Folding arms on our toy quadcopter are open channels underneath. Design the piece that closes them, hides the motor leads and stops the arm when open. This is for arms with clockwise rotors, 400,000 a year; a mirrored version exists, and assemblers must tell them apart.

Datum: hinge axis and the arm's lower rim, x along the arm, mm. The arm's half width falls from 5.5 at the hinge to 4.6 at x 19.5, with 1.05 walls. Its hub is 5.6 across and ends 3.5 below the rim. A round pod, radius 10.2, stands at x 27.5.

Two 0.7 leads leave the root between 66 and 231° from the arm, anticlockwise from above. The hinge lug's wall leaves 4.1 below the rim. A fixed block, radius 3.7–5.1, rises from its floor at 5.75 to 3.8; with the arm open, it fills 122–192°. A hand puts 10 N on the pod.

The cover repeats the arm's outline as a trough 3.5 mm deep with 1.05 mm walls. Cemented along the rim and round the hub, it turns the open channel into a closed box. It is moulded in ABS.

The hub locates it through a 5.7 mm hole. Two keys at x 13 rise 1 mm into the channel, so it cannot swing while the cement sets. A slot 0.85 mm deep in the root's rim lets the 0.7 mm leads out over the whole given angle.

The stop is a curved dog under the root, as thick as the block at 1.4 mm, starting at 192°. It reaches 5.45 mm below the rim and clears the floor by 0.3 mm. The push gives 10 × 27.5 / 4.4 = 62 N on an overlap of 1.65 x 1.4 mm, about 27 MPa.

One raised pip underneath marks the hand.

The model, in build123d:

```python
"""Wire cover A. For the two arms with clockwise rotors. The hinge's axis is the z axis; the arm's lower rim lies at z = 28.5."""

from functools import cache
from math import cos, hypot, radians, sin, tan
from build123d import *

WALL = 0.95
PLATE = 1.05
DRAFT = 1
PIN_DRAFT = 0.6
GLUE_GAP = 0.05
LIFT = {"front": 0, "rear": 3.4}  # the rear hinges stand higher
LUG_R = 7.3
LUG_BOTTOM = 21.8
HUB_D = 5.6
DOG_R, DOG_T, DOG_GAP = 5.1, 1.4, 0.3  # the open stop: a dog under the arm's root and a block on the lug's floor
DOG_FROM, DOG_SPAN = 192, 70  # degrees round the root from the arm
ARM_L = 27.5
ARM_BOTTOM, ARM_SEAM, ARM_TOP = 25, 28.5, 32
ARM_END_TOP = {"front": 32.8, "rear": 34.3}
ROOT_R, ARM_END_R, ARM_BEVEL = 5.5, 4.6, 0.6
ARM_KNEE_X, ARM_END_X = 8, 19.5
COVER_KEY_X = 13
KEY_W = 1.2
LEAD_SLOT, LEAD_SLOT_FROM, LEAD_SLOT_TO = 0.85, 66, 231  # the slot's depth, and its degrees round the root from the arm
POD_R = 10.2
PIP_D = 1
PIP_H = 0.25
PIP_PITCH = 2


def polar(r, angle, about=(0, 0)):
    return about[0] + r * cos(radians(angle)), about[1] + r * sin(radians(angle))


def lean(height, draft=DRAFT):
    return abs(height) * tan(radians(draft))


def both_sides(half):
    return [*half, *((-x, y) for x, y in reversed(half))]


def rectangle(x0, x1, y0, y1):
    return [(x0, y0), (x1, y0), (x1, y1), (x0, y1)]


def inset(points, by):
    """An anticlockwise polygon with its edges moved inward; edge k ends at point k."""
    by = by if isinstance(by, list) else [by] * len(points)
    lines = []
    for k, (x, y) in enumerate(points):
        dx, dy = x - points[k - 1][0], y - points[k - 1][1]
        a, b = -dy / hypot(dx, dy), dx / hypot(dx, dy)
        lines.append((a, b, a * x + b * y + by[k]))
    return [((c * e - b * f) / (a * e - b * d), (a * f - c * d) / (a * e - b * d)) for (a, b, c), (d, e, f) in zip(lines, lines[1:] + lines[:1])]


def between(lower, z0, upper, z1):
    """The flat-sided solid between two polygons with parallel edges."""
    a, b = ([(x, y, z) for x, y in points] for points, z in ((lower, z0), (upper, z1)))
    facets = [a, b, *([a[k - 1], a[k], b[k], b[k - 1]] for k in range(len(a)))]
    return Solid(Shell([Face(Wire.make_polygon(corners)) for corners in facets]))


def slab(points, z0, z1, draft=0):
    """A polygon at z0 drawn to z1, narrowing by the draft."""
    return between(points, z0, inset(points, lean(z1 - z0, abs(draft)) * (1 if draft > 0 else -1)), z1)


def pin(at, z0, z1, d, draft=PIN_DRAFT):
    """A round pin of diameter d at z0, drawn to z1."""
    base = Plane((*at, z0), x_dir=(1, 0, 0), z_dir=(0, 0, z1 - z0))
    if not draft:
        return Solid.make_cylinder(d / 2, abs(z1 - z0), base)
    return Solid.make_cone(d / 2, d / 2 - (z1 - z0) * (1 if z1 > z0 else -1) * tan(radians(draft)), abs(z1 - z0), base)


def turned(profile, angle=360):
    return Solid.revolve(Face(Wire.make_polygon([(r, 0, z) for r, z in profile])), angle, Axis.Z)


def sector(at, first, last, z0, z1, draft=0):
    """A wedge about a point, wider than a lug, between two headings."""
    first, last = sorted((first, last))
    return slab([at, *(polar(2 * LUG_R, first + (last - first) * k / 2, at) for k in range(3))], z0, z1, draft)


def stop_arc(first, last, z0, z1):
    """A curved rib round the hinge's axis, from its root at z0."""
    ring = pin((0, 0), z0, z1, 2 * DOG_R) - pin((0, 0), z0, z1, 2 * (DOG_R - DOG_T), -PIN_DRAFT)
    return ring & sector((0, 0), first, last, z0, z1, PIN_DRAFT)


def arm_half_width(x):
    return ROOT_R + (ARM_END_R - ROOT_R) * x / ARM_END_X


def beam(end, way, wall=0):
    """The upper (way 1) or lower (way -1) half of an arm with its round root; with a wall, the channel inside."""
    seam, face = ARM_SEAM + LIFT[end], (ARM_TOP if way > 0 else ARM_BOTTOM) + LIFT[end]
    stations = [(0, face, ARM_BEVEL), (ARM_KNEE_X, face, 0.9), (ARM_END_X + wall, ARM_END_TOP[end], 1.4)] if way > 0 else [(0, face, ARM_BEVEL), (ARM_END_X + wall, face, ARM_BEVEL)]

    def half(x, z, bevel):
        r, z, bevel, start = arm_half_width(x) - wall, z - way * wall, max(bevel - 0.55 * wall, 0.1), seam - way * wall
        side = lambda level: r - way * (level - seam) * tan(radians(DRAFT))
        return [(side(start), start), (side(z - way * bevel), z - way * bevel), (side(z) - bevel, z)]

    bar = Solid.make_loft([Wire.make_polygon([(s[0], y, z) for y, z in both_sides(half(*s))]) for s in stations], ruled=True)
    edge = half(*stations[0])
    root = turned([(0, edge[0][1]), *edge, (0, edge[-1][1])], 180).rotate(Axis.Z, 90)
    return bar + root


def lead_slot():
    """The leads leave the root through it at any angle of the arm."""
    return sector((0, 0), LEAD_SLOT_FROM, LEAD_SLOT_TO, ARM_SEAM - LEAD_SLOT, ARM_SEAM + 1)


@cache
def wire_cover():
    """The arm's lower half. Cemented along the seam and round the hub, it closes the arm to a box."""
    key = arm_half_width(COVER_KEY_X + KEY_W) - PLATE
    with BuildPart() as cover:
        add(beam("front", -1))
        add(beam("front", -1, PLATE), mode=Mode.SUBTRACT)
        add([pin((ARM_L, 0), ARM_BOTTOM - 1, ARM_SEAM + 1, 2 * POD_R + 0.2, 0), lead_slot()], mode=Mode.SUBTRACT)
        # it is located on the arm's hub, and by two keys that rise into the channel
        add(pin((0, 0), ARM_BOTTOM, ARM_SEAM, HUB_D + 2 * GLUE_GAP, -PIN_DRAFT), mode=Mode.SUBTRACT)
        keys = [slab(rectangle(COVER_KEY_X, COVER_KEY_X + KEY_W, key - KEY_W, key + 0.3), ARM_SEAM, ARM_BOTTOM + PLATE / 2),
                slab(rectangle(COVER_KEY_X, COVER_KEY_X + KEY_W, key - KEY_W, key - GLUE_GAP), ARM_SEAM, ARM_SEAM + 1, 3)]
        add([*keys, *(part.mirror(Plane.XZ) for part in keys)])
        add(stop_arc(DOG_FROM, DOG_FROM + DOG_SPAN, ARM_BOTTOM + PLATE / 2, LUG_BOTTOM + WALL + DOG_GAP))  # the dog
    return cover.part


def cover_pips(count):
    return [pin((COVER_KEY_X + k * PIP_PITCH, 0), ARM_BOTTOM, ARM_BOTTOM - PIP_H, PIP_D, 10) for k in range(count)]


with BuildPart() as cover:
    add([wire_cover(), *cover_pips(1)])

result = cover.part
```
